Two links of a robot meet at a seam that a dealer's technician must be able to open from outside with a hex key. Two of these pieces surround it and hold it shut.

Each link ends in a rim 150 mm across, 3.5 mm thick at its edge. Its back slopes at 15° down to a 140 mm neck with a 1.7 mm fillet. The rims lie face to face. The links' shoulders leave a 16 mm gap, centred on the seam. A rubber cover, 2 mm thick and flush with the 178 mm links, goes over the outside.

The seam must stay shut under 1,180 Nm of bending and must not slip under the same torque. We need 9,000 pieces a year.

A V-groove with 15° flanks turns a small pull round the ring into a large squeeze. With an M5 screw at each end pulling about 10 kN, the rims close with 2π × 10 / (2 × tan 22°) = 78 kN on greased flanks. The seam then opens only at 78 × 71 / 2 = 2,770 Nm. I estimate 1,300 Nm of grip against turning, to be tested.

Each piece has one end counterbored for a screw head and the other tapped, so two alike make a clamp and there is one part to stock. The ends stop 0.8 mm short of the middle, which leaves 1.6 mm to draw up.

The ring is 174 mm outside and 14.4 wide, inside the gap and under the cover. The groove's floor clears the rims by 0.5 mm, so only the flanks bear. The 142.8 mm bore clears the neck's fillet.

C45 is forged to a half ring, which wastes little at 9,000 a year, then turned in pairs and drilled.

The model, in CadQuery:

```python
"""Large clamp half."""

import math
import cadquery as cq

PITCH = {3: 0.5, 4: 0.7, 5: 0.8, 6: 1, 8: 1.25, 10: 1.5}
HEAD = {3: 5.5, 4: 7, 5: 8.5, 6: 10, 8: 13, 10: 16}  # ISO 4762, class 12.9 in zinc flake, set with thread locker
CLEAR = {3: 3.4, 4: 4.5, 5: 5.5, 6: 6.6, 8: 9, 10: 11}
FLANK = 15  # taper of the clamp rims
SPLIT = 1.6  # gap between the ends of the clamp halves, to draw up
BAND = 2
CLAMP_SLOT = {4: 6.35, 5: 7.94}  # opens the counterbore of a clamp's screw to the outside

# Round sizes are radii
r = 89
gap = 16
rim = 75
neck = 70
fillet = 1.7
lip = 3.5
clamp_screw = (5, 16)
clamp_at = 81
clamp_seat = 8

clamp_r = r - BAND
clamp_bore = neck + round(0.8 * fillet, 1)
clamp_half = gap / 2 - 0.8


def flank(r):
    return lip + (rim - r) * math.tan(math.radians(FLANK))


def clamp_section():
    bore, floor = clamp_bore, rim + 0.5
    side = [
        (floor, flank(floor)),
        (bore, flank(bore)),
        (bore, clamp_half - 0.3),
        (bore + 0.3, clamp_half),
        (clamp_r - 0.8, clamp_half),
        (clamp_r, clamp_half - 0.8),
    ]
    return [(x, -z) for x, z in side] + side[::-1]


def clamp_holes():
    """One end is counterbored for the screw's head and the other is tapped, so that two like halves make a clamp."""
    d, length = clamp_screw
    mouth = math.ceil(math.sqrt(clamp_r ** 2 - (clamp_at - HEAD[d] / 2 - 0.25) ** 2))
    depth = length - clamp_seat + 1
    core = round(d - PITCH[d] + 0.001, 1)

    head = cq.Workplane("XZ", origin=(clamp_at, mouth, 0)).circle((HEAD[d] + 0.5) / 2).extrude(mouth - clamp_seat)
    drill = cq.Workplane("ZX", origin=(clamp_at, SPLIT / 2, 0)).circle(CLEAR[d] / 2).extrude(clamp_seat)
    tap_end = cq.Workplane("ZX", origin=(-clamp_at, SPLIT / 2, 0))
    thread = tap_end.circle(d / 2).extrude(depth)
    tap_drill = tap_end.circle(core / 2).extrude(depth + 2.5 * PITCH[d])
    return [head, drill, thread, tap_drill]


clamp = (
    cq.Workplane("XZ")
    .polyline(clamp_section())
    .close()
    .revolve(360, (0, 0, 0), (0, 1, 0))
    .intersect(
        cq.Workplane("XY", origin=(0, SPLIT / 2, 0))
        .box(3 * r, 2 * r, 2 * gap, centered=(True, False, True))
    )
)

for hole in clamp_holes():
    clamp = clamp.cut(hole)

slot = (
    cq.Workplane("XY", origin=(clamp_at, clamp_seat, 0))
    .box(r, r, CLAMP_SLOT[clamp_screw[0]], centered=(False, False, True))
)

result = clamp.cut(slot)
```
